- Stator iron of a three-phase, two-pole motor that turns a vacuum pump at 60,000 rpm, so its field alternates at 1,000 Hz.
- Base: Ø44 bore with a ledge inside, Ø41 at its inner edge. Heights are from this ledge. The motor's heat leaves through the bore.
- Rotor: two-pole magnet, 20 mm long, from −1 to 19 mm, in a sleeve of Ø19.6. It puts an estimated 0.4 T on iron at a radius of 10.5 mm.
- Shaft movement: up to 0.2 mm sideways.
- Winding: three phases in star, 6 A, with end turns 8 mm high at both ends. Above, the column round the motor ends at 26 mm, and the end turns must not pass it.
- Foreline vacuum.
- 2,000 pumps a year, each with one.

A field of 1,000 Hz would drive heavy eddy currents in solid iron. The core is therefore a stack of 0.2 mm NO20 sheets. At 18 mm that is about 90 sheets, or 180,000 a year, which pays for a stamping die.

The 18 mm height leaves 8 mm above it for the end turns, as below. The outside is 43.95 mm, with a thin glue line to the base that lets heat through. The bore of 21 mm leaves 0.7 mm round the magnet's sleeve, well over the shaft's 0.2 mm of movement.

Six slots give each phase two. Teeth and outer ring are both 4 mm wide because they carry the same flux: with two poles, 0.4 T × 10.5/4 = 1.05 T in each, which is below saturation.

That leaves about 70 mm² in each slot for wire and liner. The slots open to the bore through mouths only 1.5 mm wide, so the teeth stay broad where they face the magnet.

The part in build123d (millimetres):

```python
"""Motor core."""

from build123d import *

BOND = 0.025  # glue line
CORE_H = 18
CORE_R = 22
CORE_BORE_R = 10.5
CORE_SLOTS = 6
SLOT_R = (18, 12)
TOOTH_W = 4
SLOT_MOUTH = 1.5
UP = (Align.CENTER, Align.CENTER, Align.MIN)


def outline(corners):
    """The face inside a list of corners."""
    with BuildSketch() as sketch:
        with BuildLine():
            Polyline([c[:2] for c in corners], close=True)
        make_face()
        for x, y, size in (c for c in corners if len(c) == 3):
            corner = sketch.vertices().sort_by_distance((x, y, 0))[0]
            (fillet if size > 0 else chamfer)(corner, abs(size))
    return sketch.face()


def turned(profile, mode=Mode.ADD):
    revolve(Plane.XZ * outline(profile), Axis.Z, mode=mode)


def tube(outer, inner, high, edge=None):
    corner = (-edge,) if edge else ()
    return [(inner, 0, *corner), (outer, 0, *corner), (outer, high, *corner), (inner, high, *corner)]


def slot_outlines(inset=0):
    with BuildSketch() as sketch:
        Circle(SLOT_R[0] - inset)
        Circle(SLOT_R[1] + inset, mode=Mode.SUBTRACT)
        with PolarLocations(SLOT_R[1], CORE_SLOTS):
            Rectangle(SLOT_R[0], TOOTH_W + 2 * inset, mode=Mode.SUBTRACT)
    return sketch.sketch


with BuildPart() as core:
    turned(tube(CORE_R - BOND, CORE_BORE_R, CORE_H))
    extrude(slot_outlines(), CORE_H, mode=Mode.SUBTRACT)
    with PolarLocations(SLOT_R[1], CORE_SLOTS, 180 / CORE_SLOTS):
        Box(TOOTH_W, SLOT_MOUTH, CORE_H, align=UP, mode=Mode.SUBTRACT)

result = core.part
```
